The roof of our floor robot, about 17 kg with its sensors, is screwed down along two slanting upright sheets at its front edge. Those sheets are only 2 mm thick, so the screws need something to bite into.

Each upright sheet is 482 mm long, and its top edge is level with the roof's underside. Measured from the sheet's front corner, the roof has 5.5 mm holes at 90, 250 and 410 mm, in a line 12 mm behind the sheet's inner face. The roof is 2 mm thick, and the screws are M5 × 8. They come out whenever the roof is removed for service, so the threads must last. Two per machine, 200 a year; one design should serve both sides.

M5 × 8 screws through a 2 mm roof leave 6 mm for thread. A strip 5 mm thick uses nearly all of it: 5 / 0.8 gives six turns, where a lip folded from the 2 mm upright sheet would give two and a half.

It is laser cut from S235, which welds readily to the upright sheet, and the three holes are tapped M5. At 24 mm wide, one long edge lies against the sheet and the holes fall on the middle line, 12 mm away as the roof asks.

The length of 380 mm puts the outer holes, 160 mm either side of the middle, 30 mm from the ends. The strip is symmetrical about both middle lines, so the same piece fits left and right.

The part in build123d (millimetres):

```python
"""Nose strip. The origin is the middle of its top face, 250 mm from the upright sheet's front corner; y runs along the sheet."""

from build123d import *

NOSE_STRIP = (380, 24)
NOSE_SCREWS = (-160, 0, 160)
FRAME_T = 5
CUT = Mode.SUBTRACT


def holes(points, diameter):
    """Round holes in the sketch that is being drawn."""
    return [Pos(*p) * Face(Wire.make_circle(diameter / 2)) for p in points]


def strip(length, width, t, points=(), thread=5):
    with BuildPart() as flat:
        with BuildSketch():
            Rectangle(width, length)
            for hole in holes(points, thread):
                add(hole, mode=CUT)
        extrude(amount=-t)
    return flat.part


result = strip(*NOSE_STRIP, FRAME_T, [(0, v) for v in NOSE_SCREWS])
```
